Each wheel motor of a polar rover ends in a brake and an encoder that need a sealed cover with the cable socket in it. Heights count from the motor's end face, which is 106 mm across and takes four M4 screws on a 98 mm circle; their heads are 7 mm wide. The brake is 66 mm across, and the encoder's screw heads end at 45 mm.

The socket is put in from inside, ready wired. It has an M24 thread, a 38 x 3 mm flange, 13.5 mm of thread beyond the flange for panel and 5 mm nut, and a 3 mm locating peg 16 mm off its axis. Its leads need a loop about 20 mm high. A key must reach two brake-release screws without the cover coming off. They lie opposite each other on a 59 mm circle, each 15° anticlockwise from an M4 screw as one faces the motor's end. Snow, -35 °C; eight a year.

Everything here is round about one axis, and eight a year justify no mould, so the cover is turned from 6061, drilled and tapped on the mill, and anodised.

The inside is 82 mm across and 69 deep. Beyond the encoder's screws and the socket's flange that leaves 21 mm for the loop of leads. The wall is 3 mm. At 88 mm outside it clears the M4 heads by 1.5 mm, and a 5 mm flange of 106 mm matches the motor.

The floor is 8 mm thick, which still lets the socket's nut engage fully. It also holds two M6 threads over the release screws; short screws plug them until a key is needed. A 24.25 mm hole takes the socket, and a 3.2 mm hole takes its peg, so the socket can't turn when the nut is tightened. The peg's hole goes right through the floor and comes out at the nut's edge, where melted snow would get in under a dry flange. So the socket's flange, the cover's own flange and the two plugs are all set in neutral-cure silicone sealant of the alkoxy kind, which stays soft at -35 °C and doesn't corrode the copper inside. The plugs get fresh sealant whenever they have been out.

The model, in CadQuery:

```python
"""Motor cover. The motor's end face lies at z = -75, and the cover runs from it towards -z. The socket stands in it from inside, clocked by its peg. Through two plugged holes a key reaches the brake's release screws. Its flange, the socket's flange and the plugs are set in silicone sealant."""

from math import cos, radians, sin
import cadquery as cq

CLEAR = {3: 3.4, 4: 4.5, 5: 5.5, 6: 6.6, 8: 9, 10: 11, 12: 12.5}
SHIELD_CIRCLE = 98
MOTOR_D = 106
MOTOR_END = -65
SHIELD_T = 10
COVER_D, COVER_BORE, COVER_FLANGE_T, COVER_END, COVER_WALL = 88, 82, 5, -152, 8
JAM_THREAD = 24
PEG_D = 3
PEG_R = 16
RELEASE_CIRCLE, RELEASE_TURN = 59, 30
BRAKE_FACE = MOTOR_END - SHIELD_T


def circle_of(d, count, start=0):
    return [(d / 2 * cos(radians(start + 360 * k / count)), d / 2 * sin(radians(start + 360 * k / count))) for k in range(count)]


def drill(z, points, d, depth):
    return cq.Workplane("XY", origin=(0, 0, z)).pushPoints(points).circle(d / 2).extrude(-depth)


RELEASE_SCREWS = circle_of(RELEASE_CIRCLE, 2, RELEASE_TURN)

back, floor, hole = BRAKE_FACE - COVER_FLANGE_T, COVER_END + COVER_WALL, JAM_THREAD + 0.25
cover = (
    cq.Workplane("XZ")
    .polyline([
        (hole / 2, COVER_END),
        (COVER_D / 2 - 2, COVER_END),
        (COVER_D / 2, COVER_END + 2),
        (COVER_D / 2, back),
        (MOTOR_D / 2 - 0.8, back),
        (MOTOR_D / 2, back + 0.8),
        (MOTOR_D / 2, BRAKE_FACE - 0.5),
        (MOTOR_D / 2 - 0.5, BRAKE_FACE),
        (COVER_BORE / 2 + 0.5, BRAKE_FACE),
        (COVER_BORE / 2, BRAKE_FACE - 0.5),
        (COVER_BORE / 2, floor),
        (hole / 2, floor),
    ])
    .close()
    .revolve(360, (0, 0, 0), (0, 1, 0))
    .cut(drill(BRAKE_FACE, circle_of(SHIELD_CIRCLE, 4, 45), CLEAR[4], COVER_FLANGE_T))
    .cut(drill(floor, [(-PEG_R, 0)], PEG_D + 0.2, COVER_WALL))
    .cut(drill(floor, RELEASE_SCREWS, 6, COVER_WALL))  # tapped M6
)

result = cover
```
